- A visible plate that presses a rubber bush round a motor's encoder lead, so that the bush seals and grips.
- It sits on a flat face about 24 mm wide and 13 mm long. Datum: the face, at the lead's centre.
- Lead: 6.4 mm, square to the face.
- Bush: 10.2 mm across, in a seat of the same diameter and 5 mm deep. Its straight part is 4.5 mm long, so it starts 0.5 mm below the face. It needs about 0.7 mm of squeeze along the lead.
- Fixing points: two pilot holes of 1.8 mm, 5 mm deep, 8.5 mm to each side of the lead across the face's width, for thread-forming screws 2.2 × 6.5 with 4.2 mm heads.
- Warm housing, dust and water jets (IP65). Yearly need: 30,000.

To reach a bush that lies 0.5 mm down and squeeze it by 0.7 mm, the plate needs a nose 1.2 mm long. The nose is 10.0 mm across, 0.1 mm clear of the seat all round. When the plate lies flat on its face the squeeze is right, so it does not depend on how hard the screws are turned.

The plate is 12 × 23.6 mm and 2 mm thick, moulded in PBT-GF30 V0. With 2 mm under the heads, the 6.5 mm screws reach 4.5 mm into pilots 5 mm deep and do not bottom.

The lead's hole is 6.8 mm, 0.2 mm clear on each side. That leaves the nose a ring 1.6 mm wide to press with, and little gap for rubber to escape through. Screw holes are 2.4 mm. The outer edges are rounded by 0.4 mm.

The model, in OpenSCAD:

```openscad
// Encoder lead clamp.

$fn = 96;

ENCODER_BOARD_SCREW = 2.4;
GABLE_W = 24;
CLAMP_H = 12;
CLAMP_T = 2;
CLAMP_EDGE_R = 0.4;
CLAMP_CORNER_R = 0.5;
CLAMP_SCREWS = 17;
CLAMP_NOSE = 1.2;  // presses the bush
ENCODER_BUSH_D = 10.2;
CLAMP_HOLE = 6.8;
CLAMP_HOLES = [for (side = [-1, 1]) [0, side * CLAMP_SCREWS / 2]];
eps = 0.01;

// Round post with a filleted top edge
module corner_post(r, h, edge_r) {
    rotate_extrude()
        polygon(concat(
            [[0, 0], [r, 0]],
            [for (a = [0:5:90])
                [r - edge_r + edge_r * cos(a), h - edge_r + edge_r * sin(a)]],
            [[0, h]]
        ));
}

module plate(w, l) {
    hull()
        for (x = [-1, 1], y = [-1, 1])
            translate([x * (w / 2 - CLAMP_CORNER_R), y * (l / 2 - CLAMP_CORNER_R), 0])
                corner_post(CLAMP_CORNER_R, CLAMP_T, CLAMP_EDGE_R);
}

module hole(d) {
    translate([0, 0, -CLAMP_NOSE - eps])
        cylinder(d = d, h = CLAMP_NOSE + CLAMP_T + 2 * eps);
}

module clamp() {
    difference() {
        union() {
            plate(CLAMP_H, GABLE_W - 0.4);
            translate([0, 0, -CLAMP_NOSE])
                cylinder(r = ENCODER_BUSH_D / 2 - 0.1, h = CLAMP_NOSE + eps);
        }
        hole(CLAMP_HOLE);
        for (p = CLAMP_HOLES)
            translate(p)
                hole(ENCODER_BOARD_SCREW);
    }
}

clamp();
```
